Forty a year are needed of the fixed upper part of a laser chamber. It carries a pleated guard, 208 mm wide and 9 N in weight, round the beam, and roofs the duct space behind. Datum: the beam axis on the web, y to the rear, z up.

It rests on a 10 mm plate, y = 105 to 115, top edge z = 71, tapped M4 at x = ±60 and ±85, y = 109. The guard hooks over a front edge at y = -132 and x = ±90 to ±100, and has M4 holes at x = ±60, y = 153; its folds reach 29 mm inward. The web passes at z = 0, and a fixed tray's walls end at z = -3.5, but rise to z = 8 in front of y = -133. A stop button's box (1.3 N) fixes to the left side with M4 at y = -58 and -22, z = 52. The duct space ends at y = 205; its right side, at x = 104, has its own guard.

The part is a roof with two side walls, so one sheet folded twice makes it: 1.5 mm steel, 208 mm wide and 337 mm long. The walls stiffen the long reach forward and end at z = 3.5, which leaves a 7 mm slot for the web above the tray.

The roof is cut out 146 mm wide, open to the front, so the beam passes. Two 31 mm strips remain for the hooks, and the guard's folds, which reach in to x = ±75, lie over them.

Both walls are slit to pass the plate. There only the flat roof carries: about 16 N, with the part's own weight, at 110 mm is 1.8 N·m. That is 26 MPa across the screw holes if the whole width shares it, and about 110 MPa if only the width of the two strips does. It isn't a shelf to lean on. A 100 N slap on the stop button, 20 mm below the roof, adds 2 N·m the same way. If the left strip takes that and half of the weights, 2.9 N·m, it sees about 360 MPa and yields. The wall's end, 1 mm before the plate, then bears on it, so the front edge sinks 3.5 mm at most, half of the web's slot, but it may stay bent. So a 1 mm steel shim must be glued to the plate behind the left wall's foot, and the part pushed back against it before its screws are tightened. The wall then takes the 2.9 N·m as 43 N on the plate, 68 mm below the roof, and the strip hardly bends.

Behind the plate the right wall is cut away, since that side has its own guard. Two 5.4 mm holes take pressed-in M4 nuts for the guard's rear frame, because 1.5 mm is too thin to tap. The left wall has two 4.5 mm holes for the stop box.

CAD program (CadQuery, mm):

```python
"""Deck. Carries the chamber's bellows, and roofs the room behind the back plate."""

import cadquery as cq

SIDES = (-1, 1)
THIN = 1.5
CLEARANCE = {3: 3.4, 4: 4.5, 4.8: 5.5, 5: 5.5, 6: 6.6, 8: 9, 10: 11}
CLINCH_HOLE = 5.4  # self-clinching nut M4
STOP_BOX = (56, 40, 60)
STOP_PITCH = 36
FRAME_LUG = 18
CURTAIN_HALF, CURTAIN_Y0, CURTAIN_Y1, CURTAIN_PLEAT = 104, -132, 140, 29
PLATE_Y, PLATE_T, PLATE_Z1 = 105, 10, 71
PLATE_BACK = PLATE_Y + PLATE_T
EXIT_Y1 = 205
WEB_SLOT = 7
DECK_STOP_AT, DECK_STOP_Y = (-CURTAIN_HALF - STOP_BOX[0] / 2, 52), -70  # the stop button's box: its middle in x and z, and its front in y

CURTAIN_Z = PLATE_Z1 + THIN
DECK_SCREWS = [(x, PLATE_Y + PLATE_T / 2 - 1) for x in (-85, -60, 60, 85)]
CURTAIN_SCREWS = [(side * 60, CURTAIN_Y1 + FRAME_LUG - 5) for side in SIDES]
DECK_STOP_SCREWS = [(DECK_STOP_Y + (STOP_BOX[2] + side * STOP_PITCH) / 2, DECK_STOP_AT[1]) for side in SIDES]


def block(x0, x1, y0, y1, z0, z1):
    return cq.Workplane("XY", origin=(x0, y0, z0)).box(x1 - x0, y1 - y0, z1 - z0, centered=False)


top, hem, opening = CURTAIN_Z, WEB_SLOT / 2, CURTAIN_HALF - CURTAIN_PLEAT - 2

# The bent sheet: inner radius of one thickness
inside = block(THIN - CURTAIN_HALF, CURTAIN_HALF - THIN, CURTAIN_Y0, EXIT_Y1, hem, top - THIN).edges("|Y and >Z").fillet(THIN)
part = block(-CURTAIN_HALF, CURTAIN_HALF, CURTAIN_Y0, EXIT_Y1, hem, top).edges("|Y and >Z").fillet(2 * THIN).cut(inside)

# Notches for the back plate, and the side left open behind it
for x in (-CURTAIN_HALF, CURTAIN_HALF - 5):
    part = part.cut(block(x, x + 5, PLATE_Y - 1, PLATE_BACK + 1, 0, top))
part = part.cut(block(CURTAIN_HALF - 5, CURTAIN_HALF, PLATE_BACK, EXIT_Y1, 0, top))

# Opening under the bellows
part = part.cut(block(-opening, opening, CURTAIN_Y0 - 20, 100, PLATE_Z1, top).edges("|Z").fillet(8))

# Screw holes
roof = cq.Workplane("XY", origin=(0, 0, PLATE_Z1))
wall = cq.Workplane("YZ", origin=(-CURTAIN_HALF, 0, 0))
part = (
    part.cut(roof.pushPoints(DECK_SCREWS).circle(CLEARANCE[4] / 2).extrude(THIN))
    .cut(wall.pushPoints(DECK_STOP_SCREWS).circle(CLEARANCE[4] / 2).extrude(THIN))
    .cut(roof.pushPoints(CURTAIN_SCREWS).circle(CLINCH_HOLE / 2).extrude(THIN))
)

result = part
```
